- One design for both ends of a router's vertical ball screw, 120 a year.
- Datum: the screw's axis, 28 mm in front of a flat saddle plate. M6 screws come through the plate from behind, 52 mm apart across and 16 mm apart in height.
- Upper end: two angular-contact bearings, 20 x 42 x 12 mm each, clamped. Lower end: one 20 x 42 x 12 mm bearing, free to float along the axis.
- Outer rings may be touched only outside 36 mm diameter. The 25 mm screw passes through the inner end.
- A retainer plate closes the open end with four M4 screws on a 38 mm square.
- A rubber stop ring, 38 mm across with a 27 mm bore, is glued to the other end.
- The moving slide straddles the housing: it leaves a channel 70 mm wide, reaching 56 mm from the saddle.
- Load: 7 kN along the screw at the drive's peak, either way.

The slide's channel decides the outside: 66 mm wide and 54 mm from the saddle, 2 mm clear on every side. A block of 6061-T6 is milled, and the bearing seat is bored in the same set-up as the shoulder below it, so both are square to the screw.

The 42 mm seat is 23.5 mm deep. Two bearings measure 24 mm, so they stand 0.5 mm proud and the retainer clamps them. At the lower end a single bearing has the same bore to slide in, so one part serves both. A 36 mm relief below the seat keeps the inner rings free. The seat ring has 368 mm², so 7 kN presses with 19 MPa.

The 7 kN acts 28 mm from the foot and tries to peel it off: 196 N m puts about 3.7 kN on each of the two far M6 screws, well below their preload. Their holes are threaded 12 mm deep, and more than 5 mm of wall remains to the bore.

The same 7 kN also pushes the foot along the saddle. Four M6 screws of class 8.8, at about 9 kN each and a friction of 0.15, hold only 5.4 kN, 1.6 kN too little, so on its screws alone the upper housing could slip at the drive's peak. Two hardened 5 mm dowels therefore hold it, one on each side midway between the M6 screws. The foot has a 4 mm pilot hole for each, 15 mm deep, and the saddle's designer is asked for two 4 mm holes through the plate to match. Once the screw is aligned and the M6 screws are tight, both pairs are drilled out from behind and reamed to 5 mm, 12 mm deep in the foot. That also cleans up the 0.3 mm by which the housing can shift in its 6.6 mm screw holes. The dowels carry the 7 kN alone, with 178 MPa in shear and about 58 MPa on the aluminium. At the lower end, where the bearing floats, the pilot holes stay empty.

The model, in CadQuery:

```python
"""Bearing housing. For both ends of the ball screw. Its origin is on the screw's axis, in the closed face."""

import cadquery as cq

FRONT = (0, -1, 0)
DOWN = (0, 0, -1)

PITCH = {3: 0.5, 4: 0.7, 5: 0.8, 6: 1, 8: 1.25, 10: 1.5, 12: 1.75}
PROUD = 0.5
SCREW_Y = -28
HOUSING_W, HOUSING_H, HOUSING_FRONT, HOUSING_SCREWS = 66, 32, 26, (52, 16)
END_BEARING_D = 42
END_BEARING_W = 12
END_SHOULDER_D = 36
END_RETAINER_HOLES = 38
RING_BORE = 27
HOUSING_DOWELS, DOWEL_PILOT = 52, (4, 15)  # at the upper end reamed to 5 mm together with the saddle
LEAD_IN = 0.5


def drill(points, d, depth):
    return points.circle(d / 2).extrude(depth)


def tap_blind(points, size, depth):
    """A thread of that depth, with its tap drill three pitches deeper."""
    tap_drill = drill(points, round(size - PITCH[size], 1), depth + 3 * PITCH[size])
    return drill(points, size, depth).union(tap_drill)


top = cq.Plane(origin=(0, 0, HOUSING_H), xDir=(1, 0, 0), normal=DOWN)
back = cq.Plane(origin=(0, -SCREW_Y, HOUSING_H / 2), xDir=(1, 0, 0), normal=FRONT)

bearing_seat = HOUSING_H - (2 * END_BEARING_W - PROUD)
shoulder = HOUSING_H - (2 * END_BEARING_W + 2)
bore = (
    cq.Workplane("XZ")
    .polyline([
        (0, 0),
        (RING_BORE / 2, 0),
        (RING_BORE / 2, shoulder),
        (END_SHOULDER_D / 2, shoulder),
        (END_SHOULDER_D / 2, bearing_seat),
        (END_BEARING_D / 2, bearing_seat),
        (END_BEARING_D / 2, HOUSING_H - LEAD_IN),
        (END_BEARING_D / 2 + LEAD_IN, HOUSING_H),
        (0, HOUSING_H),
    ])
    .close()
    .revolve(360, (0, 0, 0), (0, 1, 0))
)

retainer_holes = cq.Workplane(top).rarray(END_RETAINER_HOLES, END_RETAINER_HOLES, 2, 2)
screw_holes = cq.Workplane(back).rarray(*HOUSING_SCREWS, 2, 2)
dowel_holes = cq.Workplane(back).rarray(HOUSING_DOWELS, 1, 2, 1)

result = (
    cq.Workplane("XY", origin=(0, -HOUSING_FRONT, 0))
    .box(HOUSING_W, HOUSING_FRONT - SCREW_Y, HOUSING_H, centered=(True, False, False))
    .cut(bore)
    .cut(tap_blind(retainer_holes, 4, 11))
    .cut(tap_blind(screw_holes, 6, 12))
    .cut(drill(dowel_holes, *DOWEL_PILOT))
)
```
